We need the piece that carries one pedestal leg of a palletizing robot on a concrete floor.

- The leg is a steel hollow section, 150 × 100 mm with 10 mm walls. It stands upright on the middle of your part and is welded to it all round.
- Installers use M20 anchor bolts with 37 mm washers, and need to get at them from above.
- From the leg's centre you may reach 250 mm along its long side and 190 mm along its short side.
- Worst load, with the robot braking at full reach: 26 kN down or 15 kN up. It reverses with every swing.
- The hall is washed down. The whole pedestal is painted after welding.

Number needed: 3200 a year.

The foot must spread 26 kN on concrete and hold 15 kN of uplift beside a welded leg. A flat plate does both, so I laser-cut it from 20 mm S235, which welds readily to the leg. Tumbling takes off the burr before paint.

At 270 × 220 mm it stands out 60 mm on every side of the leg. That leaves room for the weld and the anchors, and presses on the floor with only 26 000 / 59 400 = 0.44 MPa.

Four 22 mm holes on 210 × 160 mm give M20 anchors some play for drilling errors. They lie 30 mm outside the leg's faces and 30 mm from the plate's edges, so a 37 mm washer clears both.

In uplift, two anchors pull 7.5 kN at 30 mm from the leg's face. Across 220 mm of 20 mm plate that bends it with 15 MPa, low enough for a load that keeps reversing. The corners have a 10 mm radius.

The model, in build123d:

```python
"""Foot."""

from types import SimpleNamespace as Size
from build123d import *

FOOT = Size(long=270, wide=220, thick=20, anchor=22, pitch=(210, 160))


def shifted(point, by):
    return point[0] + by[0], point[1] + by[1]


def corners(long, wide, centre=(0, 0)):
    return [shifted(centre, (i * long / 2, j * wide / 2)) for i in (-1, 1) for j in (-1, 1)]


def plate(long, wide, thick, r, holes=(), windows=()):
    """A flat piece with round corners; holes are (diameter, centres), windows (long, wide, radius, centre)."""
    with BuildSketch() as flat:
        RectangleRounded(long, wide, r)
        for d, centres in holes:
            with Locations(*centres):
                Circle(d / 2, mode=Mode.SUBTRACT)
        for *size, centre in windows:
            with Locations(centre):
                RectangleRounded(*size, mode=Mode.SUBTRACT)
    extrude(flat.sketch, thick)


with BuildPart() as foot:
    plate(FOOT.long, FOOT.wide, FOOT.thick, 10, [(FOOT.anchor, corners(*FOOT.pitch))])

result = foot.part
```
